Inside the sealed nose of a spraying drone, flight electronics of a few hundred grams need a flat place above the power board, with at least 20 mm left under it for wiring and air. From the tray's centre on the board's upper face, 2.9 x 13 mm tapping screws go down at (±54, ±24) through 3.2 mm holes in the 2 mm board into bosses below, and these same screws should hold the board; tall power plugs leave 133 mm free across x, and a second tray is centred 72 mm away along y. Behind the rear tray two round bosses of the housing, at x = ±52, begin 34.3 mm from its centre along y. The place is dry but vibrates, and 10,000 trays are needed a year.

Four screws are to hold both tray and board, so the tray stands on four hollow legs. Each leg has a 2.2 mm floor with a 3.2 mm hole, and the screw goes down inside it, clamping tray, board and boss in one stack. The 6.4 mm bore passes the screw's head and a driver.

The plate is 126 x 66 mm, which leaves 3.5 mm to the plugs on each side, 6 mm to the next tray and 1.3 mm to the two bosses behind the rear tray. A plate of 68 mm would clear those bosses by only 0.3 mm. The screws' play in their holes can take 0.15 mm of that and moulding tolerance the rest, so that the tray might rub there. The plate's top is 29 mm above the board, and a 6 mm skirt stiffens the edge, so 23 mm stay free beneath. Two thin ribs cross the underside against drumming; the top stays flat for taping or strapping equipment down.

It is moulded in PA6-GF30 and parted at the skirt. Pins in the cavity form the hollow legs.

CAD program (CadQuery, mm):

```python
"""Avionics tray. It stands on the board, and its four screws hold both."""

import math
import cadquery as cq

DRAFT = 0.6  # degrees, on ribs and legs; the skirt has 1
BOARD_Z = 604
BOARD_T = 2
TRAY_SIZE = (126, 66)  # the depth keeps the rear tray 1.3 off the bosses behind it
TRAY_LEGS = (54, 24)
TRAY_TOP = 635


def tan(angle):
    return math.tan(math.radians(angle))


def posts(points, d, z0, z1):
    """Round posts from z0 to z1, widening by their draft on the way."""
    high = z1 - z0
    cone = cq.Solid.makeCone(d / 2, d / 2 + high * tan(DRAFT), high, cq.Vector(0, 0, z0))
    return cq.Workplane("XY").pushPoints(points).eachpoint(lambda loc: cone.moved(loc))


def corners(x, y):
    return [(i * x, j * y) for i in (1, -1) for j in (1, -1)]


w, d = TRAY_SIZE
top = TRAY_TOP - BOARD_Z - BOARD_T
x, y, ease = w / 2, d / 2, 4
outline = [
    (-x, -y + ease),
    (-x + ease, -y),
    (x - ease, -y),
    (x, -y + ease),
    (x, y - ease),
    (x - ease, y),
    (-x + ease, y),
    (-x, y - ease),
]
legs = corners(*TRAY_LEGS)

skirt = cq.Workplane("XY", origin=(0, 0, top - 6)).polyline(outline).close().extrude(6, taper=1)
hollow = (
    cq.Workplane("XY", origin=(0, 0, top - 6))
    .polyline(outline)
    .close()
    .offset2D(-2, "intersection")
    .extrude(6 - 2.2, taper=1)
)

# the ribs are 1.3 thick at the tip and thicker toward the root
spread = 2 * 5 * tan(DRAFT)
ribs = (
    cq.Workplane("XY", origin=(0, 0, top - 1))
    .pushPoints([(-21, 0), (21, 0)])
    .rect(1.3 + spread, d - 2 + spread)
    .extrude(-5, taper=DRAFT)
)

screw_holes = cq.Workplane("XY").pushPoints(legs).circle(3.2 / 2).extrude(3)

result = (
    skirt.cut(hollow)
    .union(ribs)
    .union(posts(legs, 10, 0, top - 1))
    .cut(posts(legs, 6.4, 2.2, top + 1))
    .cut(screw_holes)
)
```
